The weight of a robot's arm is balanced by springs in a swinging can. This is the can's body, which joins its two ends to the pivots and guides the moving spring seat. The pivot axis is the datum; z runs to the rear along the can.

- The outer spring is 188 mm across.
- The seat carries a soft guide band, 15 mm wide and 193.1 mm across, which travels between z 0 and z 313 and needs a round, smooth bore.
- A front collar is welded on at z -345, and an end cover at z 322 with a spigot reaching 6 mm inside.
- Two pivot blocks are welded on at z 0. Their bearing pockets begin 102.5 mm from the can's axis.
- The springs push the front end away from the pivots with up to 26 kN.
- Two hundred are made a year.

Spring and pivots leave little choice of size: the bore must pass 193.1 mm, and the outside must stay within 205 mm. Drawn tube of 203 mm with a 5 mm wall fits, and only has to be sawn to 667 mm.

Strength is no concern. At 26 kN the section of about 2,960 mm² sees 9 MPa. Weldability matters more, so the tube is of S355.

Welding collar, cover and pivot blocks pulls the tube out of round, just where the band has to run. The bore is therefore bought at 193 mm and honed to 193.5 mm after all welding, which leaves the band 0.4 mm of play.

Honing ends at z 314, 8 mm before the rear edge. That is past the band's last position and short of the cover's spigot, which the stones cannot pass.

CAD program (build123d, mm):

```python
"""Can tube."""

from build123d import *

CAN_OD, CAN_WALL, CAN_FRONT, CAN_REAR = 203, 5, -345, 322
CAN_BORE, CAN_ID, CAN_HONED = CAN_OD - 2 * CAN_WALL, 193.5, CAN_REAR - 8  # as bought; honed after welding, up to the rear cover's spigot


def up(z):
    return Pos(0, 0, z)


def disc(r, x=0, y=0):
    return Face(Wire.make_circle(r, Plane((x, y, 0))))


def prism(face, low, high):
    return Solid.extrude(up(low) * face, (0, 0, high - low))


def revolved(*points, nose=0):
    with BuildPart() as solid:
        with BuildSketch(Plane.XZ) as section:
            Polygon(*points, align=None)
            if nose:
                fillet(section.vertices().group_by(Axis.X)[-1].sort_by(Axis.Y)[-1], nose)
        revolve(axis=Axis.Z)
    return solid.part


def sleeve(bore, od, low, high):
    return revolved((bore / 2, low), (od / 2, low), (od / 2, high), (bore / 2, high))


with BuildPart() as tube:
    add(sleeve(CAN_BORE, CAN_OD, CAN_FRONT, CAN_REAR))
    add(prism(disc(CAN_ID / 2), CAN_FRONT, CAN_HONED), mode=Mode.SUBTRACT)

result = tube.part
```
